One block for two jobs in a small camera drone:
- Behind the camera: it fills the gap between a module 8.5 mm square and a post 5.4 mm across. The gap is 2.25 mm, give or take moulding tolerance, and the module must neither rattle nor be bent.
- Over the air-pressure sensor: it covers a part 2 x 2.5 mm and 0.95 mm high on the main board. It must let the air's pressure through but calm the gusts from the propellers, which would upset the height reading. To keep clear of the inertial sensor, the block's middle lies off this part's middle: 1.6 mm along its 2 mm side and 0.8 mm along its 2.5 mm side.
- It is stuck in place by hand in both spots.
- 400,000 a year, two in each aircraft.

Open-cell foam suits both places: it gives way softly, and air seeps through it slowly. Die-cutting from sheet needs only a simple blade, and one size for both jobs saves a part on the line.

The block is 3 mm thick. In the camera's 2.25 mm gap it is squeezed by a quarter, enough to keep pressing when the gap comes out a little large.

At 7 mm square it stays inside the 8.5 mm module and is wider than the 5.4 mm post. Over the sensor it leaves a margin all round for sticking to the board, 0.9 mm at the narrowest. There the foam must come down the sensor's 0.95 mm height in about its own margin, so that edge is pressed to the board until the glue holds. The corners are rounded to 1 mm.

The part in CadQuery (millimetres):

```python
"""Foam block."""

import cadquery as cq

FOAM = (7, 3)

result = cq.Workplane("XY").rect(FOAM[0], FOAM[0]).extrude(FOAM[1]).edges("|Z").fillet(1)
```
